- One of four feet under a horizontal compressor tank; 12,000 a year.
- Datum: the floor, and the tank's upright middle plane.
- The tank is a steel cylinder of 222.5 mm outer radius, its axis 290 mm above the floor. The leg is joined to it for good.
- An M10 floor anchor with a 20 mm washer stands 206 mm from the middle plane, and must be reached from the tank's side.
- Nothing may stand out past the tank's side, at 222.5 mm.
- The whole machine weighs up to 150 kg. On an uneven floor two legs carry it, about 735 N each.
- A piston pump on top shakes it at 15 Hz.
- The floor may be wet.

At 12,000 a year a compound blanking die pays, so the leg is one blank of 3.04 mm mild steel. It is folded on the brake, welded to the tank and painted with it.

The section is a channel 82 mm wide. Its web stands 187 mm from the middle plane, and its two cheeks run 88 mm inward under the tank. Their top edges are cut to the tank's radius, so that the weld follows the shell. Below, they taper to 26 mm deep, as the load gathers towards the web.

The toe folds outward and ends at 220 mm, inside the tank's side. Its 11 mm hole leaves the washer 5 mm clear of the bend.

The worst place is the web just above the toe, where no cheek helps. If the floor bears only at the anchor, the stress there is 735 x 20.5 / 105 = 144 MPa, against a yield of 235. At the toe's outer edge it would just yield.

CAD program (OpenSCAD, mm):

```openscad
// Leg. Channel with a toe; its cheeks are cut to the shell.
//
// z = 0 is the floor. y = 0 is the web's outer face, LEG_Y from the tank's middle plane, and y runs inward.

$fn = 96;

PLATE_T = 3.04;
PLATE_R = 4;
TANK_R = 222.5;
TANK_Z = 290;
LEG_Y = 187;
LEG_W = 82;
LEG_FOOT = 26;
LEG_REACH = 88;
TOE = 36;
ANCHOR_D = 11;

// How far the shell stands above or below its axis at y.
function tank_height(y) = sqrt(TANK_R^2 - y^2);

function under(y) = [y, TANK_Z - tank_height(LEG_Y - y)];

t = PLATE_T;
bend = PLATE_T + PLATE_R;
web = LEG_W - 2 * bend;
top = under(t)[1];
arc_steps = 64;
eps = 0.01;

// Rectangle with its corner at the origin rounded.
module rounded(size, r) {
    hull() {
        translate([r, r]) circle(r);
        translate([r, 0]) square([size[0] - r, size[1]]);
        translate([0, r]) square([size[0], size[1] - r]);
    }
}

// Section of a plate bent at the origin, with its arms along x and y.
module bent_plate(a, b) {
    difference() {
        rounded([a, b], bend);
        translate([t, t]) rounded([a, b], PLATE_R);
    }
}

module channel() {
    linear_extrude(TANK_Z)
        for (side = [0, 1])
            mirror([side, 0])
                translate([-LEG_W / 2, 0])
                    bent_plate(LEG_W / 2 + eps, LEG_REACH);
}

module cheeks() {
    rotate([90, 0, 90])
        linear_extrude(2 * LEG_W, center = true)
            polygon(concat(
                [
                    [0, under(bend)[1]], [0, bend + t], [LEG_FOOT, bend + t],
                    [LEG_REACH, under(LEG_REACH)[1] - 10],
                ],
                [for (i = [0 : arc_steps])
                    under(LEG_REACH + (bend - LEG_REACH) * i / arc_steps)]
            ));
}

module toe() {
    translate([0, t, 0])
        rotate([90, 0, -90])
            linear_extrude(web, center = true)
                bent_plate(TOE, top);
}

// anchor hole
module anchor() {
    translate([0, -TOE / 2 - 1, 0])
        cylinder(d = ANCHOR_D, h = 3 * t, center = true);
}

difference() {
    union() {
        intersection() {
            channel();
            cheeks();
        }
        toe();
    }
    anchor();
}
```
